One leg of a tilting camera platform hangs on this hub, which centres it on the shaft. The opposite leg does the driving. Depths count inward from the hub's outer face.

The leg offers a 40.4 mm recess with its floor at 2.5, a 24 mm bore beyond, and M3 threads: four on a 32 mm circle at 55°, 125°, 235° and 305°, two at 0° and 180° on 34 mm. The last two hold a flat 42 mm cap that closes the outer face. Under it a foam ring, 18.6 x 24.8 x 1.5, needs a seat 1 mm deep.

The shaft's stub, 13.98 across, ends at 7.7 and is tapped M10 x 1. A bolt with a head 18 across and 5.5 high clamps the hub on a bearing's inner ring, whose face is at 13.9. A lip seal for 20 mm runs from 9.7 to 13.7. The load is 75 N, in rain. 5,000 a year.

Load is slight; what counts is that leg, seal and bearing share one axis. I turn the hub from 303 stainless, since the seal's lip runs on it in the wet, and drill the holes in a jig.

From outside inward there is a 40 mm flange 2.5 thick, a 23.96 mm pilot for the leg, and a 20 mm nose for the lip. The nose's end is tapered to enter the seal, and it presses on the bearing's inner ring at 13.9.

The bore is 14 mm for the stub. An 18.4 mm counterbore takes the bolt's head and stops at 7.1. That is 0.6 outside the stub's end, so the bolt clamps the hub and does not bottom on the shaft. The head then ends at 1.6, below the foam's 25 x 1 mm recess.

The four leg screws are countersunk to 6.6 mm, so the cap lies flat.

CAD program (CadQuery, mm):

```python
"""Idle hub. Outer face at z = 0. Its nose carries the seal's lip, and the hub bolt clamps it on the bearing's inner ring."""

import math
import cadquery as cq


def sin(angle):
    return math.sin(math.radians(angle))


def cos(angle):
    return math.cos(math.radians(angle))


CLEAR = {2: 2.4, 3: 3.4, 4: 4.5, 5: 5.5}  # clearance holes
SINK_D = 6.6  # countersink in which an ISO 7046 M3 head lies just under the face
LEAD_IN = 0.5
TILT_BEARING, TILT_SEAL = (17, 26, 5), (20, 26, 4)  # 6803 and its lip seal
TILT_SEAT_Y = 46.8
SHAFT_HEX = 14
HUB_BOLT_HEAD_D = 18
HUB_BOLT_Y = 58.6
CAP_Y = 65.7
CAP_SCREWS = 34
END_FLANGE_D, END_FLANGE_T, END_PILOT_D, END_PILOT_L, END_PCD = 40, 2.5, 24, 6.2, 32
CAP_RECESS_D = 25
CAP_RECESS = 1
END_L = CAP_Y - TILT_SEAT_Y - TILT_BEARING[2]


def polar(radius, angle):
    return radius * cos(angle), radius * sin(angle)


END_SCREWS = [polar(END_PCD / 2, a) for a in (55, 125, 235, 305)]
CAP_HOLES = [(-CAP_SCREWS / 2, 0), (CAP_SCREWS / 2, 0)]
END_NOSE_D, END_BORE_D, END_BORE_L = TILT_SEAL[0], HUB_BOLT_HEAD_D + 0.4, CAP_Y - HUB_BOLT_Y


def end_hub_profile():
    flange, pilot, nose, step = END_FLANGE_D / 2, END_PILOT_D / 2 - 0.02, END_NOSE_D / 2, -END_FLANGE_T - END_PILOT_L
    return [
        (nose - 0.4, -END_L),
        (nose, -END_L + 0.8),
        (nose, step),
        (pilot - LEAD_IN, step),
        (pilot, step + LEAD_IN),
        (pilot, -END_FLANGE_T),
        (flange, -END_FLANGE_T),
        (flange, 0),
    ]


def end_bore_profile():
    recess, bore, seat = CAP_RECESS_D / 2, END_BORE_D / 2, SHAFT_HEX / 2
    return [
        (recess, 0),
        (recess, -CAP_RECESS),
        (bore, -CAP_RECESS),
        (bore, -END_BORE_L),
        (seat, -END_BORE_L),
        (seat, -END_L + LEAD_IN),
        (seat + LEAD_IN, -END_L),
    ]


hub = (
    cq.Workplane("XZ")
    .polyline([*end_hub_profile(), *end_bore_profile()])
    .close()
    .revolve(360, (0, 0), (0, 1))
    .faces(">Z")
    .workplane(origin=(0, 0, 0))
    .pushPoints(END_SCREWS)
    .cskHole(CLEAR[3], SINK_D, 90)
    .faces(">Z")
    .workplane(origin=(0, 0, 0))
    .pushPoints(CAP_HOLES)
    .hole(CLEAR[3])
)

result = hub
```
